When a robot's wrist is bolted to its forearm, this shaft plugs into the forearm's drive and turns a bevel gear in the wrist. Distances are from its rear tip.
- The drive's socket has involute splines, module 0.6 with 20 teeth, between 2 and 17 mm. It also carries the shaft's rear end.
- From 19 to 301 mm the shaft runs inside a tube of 16 mm bore that turns separately.
- A 12 x 28 x 8 bearing starts at 303 mm, followed by a 1 mm shim and the bevel gear, which ends at 327.3 mm. The gear has a 12 mm bore and a 4 x 10 mm key, and must be held endwise.
- Peak torque is 16 N m, reversing; the gear's teeth push with about 940 N at 326 mm.
- 1,500 a year, running in grease.

Most of this shaft is a plain 14 mm length, which keeps 1 mm of air inside the 16 mm tube.

The plug has 18 mm of hobbed teeth with a long lead-in, so it finds the socket blind. Behind them I need 10 mm for the hob to run out, necked to 10.3 mm. Torsion in that neck is 16,000/215 = 75 MPa, comfortable for 42CrMo4.

At the front a shoulder at 303 mm stops the bearing, and one ground 12 mm seat carries bearing, shim and gear. The gear overhangs the bearing by about 20 mm, so its 940 N bends the shaft by 18 N m, or roughly 110 MPa. The key seat is 2 mm deep, and the 10 mm left under it see 82 MPa in torsion.

An M4 thread in the end takes a screw and washer that hold the gear. The shaft stops at 327 mm, just short of the gear's face, so the washer presses on the gear.

The part in build123d (millimetres):

```python
"""J6 wrist shaft."""

import math
from typing import NamedTuple
from build123d import *

X, Y, Z = Vector(1, 0, 0), Vector(0, 1, 0), Vector(0, 0, 1)


class Splines(NamedTuple):
    """Involute splines, 20 degrees, centred on their flanks."""
    module: float
    teeth: int
    socket: float  # length of the teeth in the socket
    plug: float  # and on the plug

    @property
    def tip(self):
        return self.module * (self.teeth + 2)

    @property
    def bore(self):
        return self.module * (self.teeth - 2)


class Shaft(NamedTuple):
    """Stepped shaft or tube from z = 0."""
    outside: tuple  # diameter and end of each step
    inside: tuple = ()
    keyways: tuple = ()  # width, length, middle, radius of the floor
    plug: Splines = None  # at z = 0
    socket: Splines = None  # in the far end
    cone: float = 0  # diameter at the far end of a lead-in for a shaft seal
    tapped: int = 0  # the end that takes a screw: -1 at z = 0, 1 the far one
    grooves: tuple = ()  # in the bore: diameter, from and to


class Seat(NamedTuple):
    """Round milled face or bore, from its floor outward. With a lead-in it is a fit; a spigot is left standing in it."""
    at: Location
    d: float
    depth: float
    lead: float = 0
    spigot: float = 0


class Pad(NamedTuple):
    """Flat milled face."""
    at: Location
    length: float
    width: float
    depth: float = 8


class Groove(NamedTuple):
    """Circlip groove in a bore, from its lower flank."""
    at: Location
    d: float
    width: float


class Notch(NamedTuple):
    """Gauge notch in a rim. Its frame lies on the face, in the middle of the round end, with x outward."""
    at: Location
    width: float = 6
    depth: float = 6
    length: float = 12


class Drilled(NamedTuple):
    """Holes, from their mouths inward: "plain", "flat" (spot face), "tap" or "ream"."""
    places: list
    d: float
    depth: float
    kind: str = "plain"
    pitch: float = 0


def facing(way, x=0, y=0, z=0):
    """A frame at that point whose z looks along way."""
    return Plane((x, y, z), x_dir=Y if abs(way.X) > 0.5 else X, z_dir=way).location


EDGE = 0.5
SNUG = 0.01  # of a bearing ring; a gear on the same seat is ground small in the bore
PITCH = {4: 0.7, 6: 1, 8: 1.25, 10: 1.5, 12: 1.75, 16: 2, 20: 2.5}
SEAL_CONE = 15  # DIN 3760 lead-in
PAD_CORNER = 10
BACKLASH, SPLINE_PLAY = 0.08, 0.05  # off each gear's teeth, and off those of a splined plug
J6_SPLINES = Splines(0.6, 20, 15, 18)
SPLINE_LEAD, HOB_ROOM, CHIP_ROOM = 1.2, 10, 5
J6_STUB = Shaft(((J6_SPLINES.tip, J6_SPLINES.plug + HOB_ROOM), (14, 303), (12 + SNUG, 327)), (), ((4, 10, 320, 4),),
                plug=J6_SPLINES, tapped=1)


def tapped(places, thread, depth):
    return Drilled(places, thread, depth, "tap")


def outline(corners):
    """A closed sketch through corners, each with its radius if it has one."""
    turning = sum(a[0] * b[1] - b[0] * a[1] for a, b in zip(corners, (*corners[1:], corners[0])))
    with BuildSketch() as sketch:
        Polygon(*(corner[:2] for corner in corners[::1 if turning > 0 else -1]), align=None)
        for u, v, *radius in corners:
            if radius:
                fillet(sketch.vertices().sort_by_distance((u, v, 0))[0], radius[0])
    return sketch.sketch


def oblong_corners(length, width, radius, x=0, y=0):
    return [(x + u * length / 2, y + v * width / 2, radius) for u, v in ((-1, -1), (1, -1), (1, 1), (-1, 1))]


def oblong(*sizes, **place):
    return outline(oblong_corners(*sizes, **place))


def slot(length, width, rotation=0):
    with BuildSketch() as sketch:
        SlotOverall(length, width, rotation=rotation)
    return sketch.sketch


def spun(*corners):
    """A solid of revolution about z through corners given by radius and height."""
    profile = Plane.XZ * outline(corners)
    with BuildPart() as part:
        revolve(profile, Axis.Z)
    return part.part


def ring(inner, outer, low, high):
    return spun((inner / 2, low), (outer / 2, low), (outer / 2, high), (inner / 2, high))


def prism(sketch, low, high, taper=0, edge=0):
    """The sketch drawn from low to high, with draft and a rounded far edge."""
    section = Pos(0, 0, low) * sketch
    with BuildPart() as part:
        extrude(section, high - low, taper=taper)
        if edge:
            fillet(part.faces().sort_by(Axis.Z)[-1 if high > low else 0].edges(), edge)
    return part.part


def cutters(cut):
    """The metal that a seat, a pad or a set of holes takes away."""
    if isinstance(cut, Pad):
        return [cut.at * prism(oblong(cut.length, cut.width, PAD_CORNER), 0, cut.depth)]
    if isinstance(cut, Groove):
        return [cut.at * ring(0, cut.d, 0, cut.width)]
    if isinstance(cut, Notch):
        return [cut.at * Pos(cut.length / 2, 0) * prism(slot(cut.length + cut.width, cut.width), -cut.depth, 0)]
    r, depth = cut.d / 2, cut.depth
    if isinstance(cut, Seat):
        s, lead = cut.spigot / 2, cut.lead
        if not lead:
            return [cut.at * ring(cut.spigot, cut.d, 0, depth)]
        mouth = ((r, depth), (s - lead, depth), (s, depth - lead)) if s else ((r, depth - lead), (r + lead, depth), (0, depth))
        return [cut.at * spun((s, 0), (r, 0), *mouth)]
    pitch = cut.pitch or PITCH.get(cut.d, 0)
    core, further = {"tap": (r - pitch / 2, 2.5 * pitch), "ream": (round(cut.d) / 2 - 0.1, 1)}.get(cut.kind, (r, 0))
    floor = [(core, -depth), (core, -depth - further)] if further else []
    hole = spun((0, 0), (r, 0), (r, -depth), *floor, (0, -depth - further - (0 if cut.kind == "flat" else 0.6 * core)))
    return [place * hole for place in cut.places]


def machine(cuts):
    if metal := [cutter for cut in cuts for cutter in cutters(cut)]:
        add(metal, mode=Mode.SUBTRACT)


def gear_sketch(module, teeth, addendum=1, backlash=BACKLASH):
    """Involute teeth, 20 degrees, with a tooth on +x."""
    pitch = module * teeth / 2
    base, tip, root = pitch * math.cos(math.radians(20)), pitch + addendum * module, pitch - 1.25 * module
    unrolled = lambda r: math.tan(a := math.acos(min(base / r, 1))) - a
    half = lambda r: (math.pi * module / 2 - backlash) / (2 * pitch) + unrolled(pitch) - unrolled(r)
    spot = lambda r, k, side: Vector(r, 0).rotate(Axis.Z, 360 * k / teeth + side * math.degrees(half(r)))
    start, edges = max(base, root), []
    for k in range(teeth):
        for side in (-1, 1):
            edges.append(Edge.make_three_point_arc(*(spot(r, k, side) for r in (start, (start + tip) / 2, tip))))
            if start > root:
                edges.append(Edge.make_line(spot(root, k, side), spot(start, k, side)))
        edges += [Edge.make_line(spot(tip, k, -1), spot(tip, k, 1)), Edge.make_line(spot(root, k, 1), spot(root, k + 1, -1))]
    return Face(Wire(edges))


def plug_sketch(splines):
    return gear_sketch(splines.module, splines.teeth, 1, SPLINE_PLAY)


def socket_sketch(splines):
    return gear_sketch(splines.module, splines.teeth, 1.2, 0)


def key_shape(width, length, middle, floor, height):
    """A round-ended key, or its seat, along z on the +x side of a shaft."""
    return facing(X, z=middle) * prism(slot(length, width, 90), floor, floor + height)


def stepped(steps, start, sign):
    """Corners of turned steps, with a lead-in on each edge: sign is 1 outside and -1 in a bore."""
    corners = []
    for k, (d, end) in enumerate(steps):
        before, after = (sign * (d - steps[n][0]) / 2 if 0 <= n < len(steps) else d for n in (k - 1, k + 1))
        r, lead = d / 2, d / 2 - sign * EDGE
        corners += [(lead, start), (r, start + EDGE)] if d and before > 2 * EDGE + 0.1 else [(r, start)]
        corners += [(r, end - EDGE), (lead, end)] if d and after > 2 * EDGE + 0.1 else [(r, end)]
        start = end
    return corners


def shaft_corners(shaft, start=0):
    """Corners of the outside and of the bore, with the longer lead-ins of splines and seals."""
    (first, _), (last, end) = shaft.outside[0], shaft.outside[-1]
    outside, inside = stepped(shaft.outside, start, 1), stepped(shaft.inside or ((0, end),), start, -1)
    if shaft.plug:
        outside[:2] = (first / 2 - SPLINE_LEAD, start), (first / 2, start + 2 * SPLINE_LEAD)
    if shaft.socket:
        inside[-2:] = (shaft.socket.bore / 2, end - SPLINE_LEAD), (shaft.socket.bore / 2 + SPLINE_LEAD, end)
    if shaft.cone:
        outside[-2:] = (last / 2, end - (last - shaft.cone) / 2 / math.tan(math.radians(SEAL_CONE))), (shaft.cone / 2, end)
    return outside, inside


def necks(shaft):
    """The room behind a splined plug where the hob runs out: diameter, from and to."""
    s = shaft.plug
    return [(round(s.bore - 0.8 * s.module, 1), s.plug, s.plug + HOB_ROOM)] if s else []


def undercuts(shaft):
    """Grooves in the bore, with the one behind a splined socket where the broach's chips break."""
    s, end = shaft.socket, shaft.outside[-1][1]
    return [(round(s.tip + s.module, 1), end - s.socket - CHIP_ROOM, end - s.socket)] if s else shaft.grooves


def end_holes(shaft):
    at = facing(Z, z=shaft.outside[-1][1]) if shaft.tapped > 0 else facing(-Z)
    return [tapped([at], 4, 11)] if shaft.tapped else []


def turned(shaft, start=0):
    outside, inside = shaft_corners(shaft, start)
    with BuildPart() as part:
        add(spun(*outside, *inside[::-1]))
        for d, low, high in necks(shaft):
            add(ring(d, 2 * d, low, high), mode=Mode.SUBTRACT)
        for d, low, high in undercuts(shaft):
            add(ring(0, d, low, high), mode=Mode.SUBTRACT)
    return part.part


shaft = J6_STUB

with BuildPart() as part:
    add(turned(shaft))
    for keyway in shaft.keyways:
        add(key_shape(*keyway, 12), mode=Mode.SUBTRACT)
    if s := shaft.plug:
        add(ring(0, s.tip + 2, 0, s.plug) - prism(plug_sketch(s), 0, s.plug), mode=Mode.SUBTRACT)
    if s := shaft.socket:
        add(prism(socket_sketch(s), shaft.outside[-1][1] - s.socket, shaft.outside[-1][1]), mode=Mode.SUBTRACT)
    machine(end_holes(shaft))

result = part.part
```
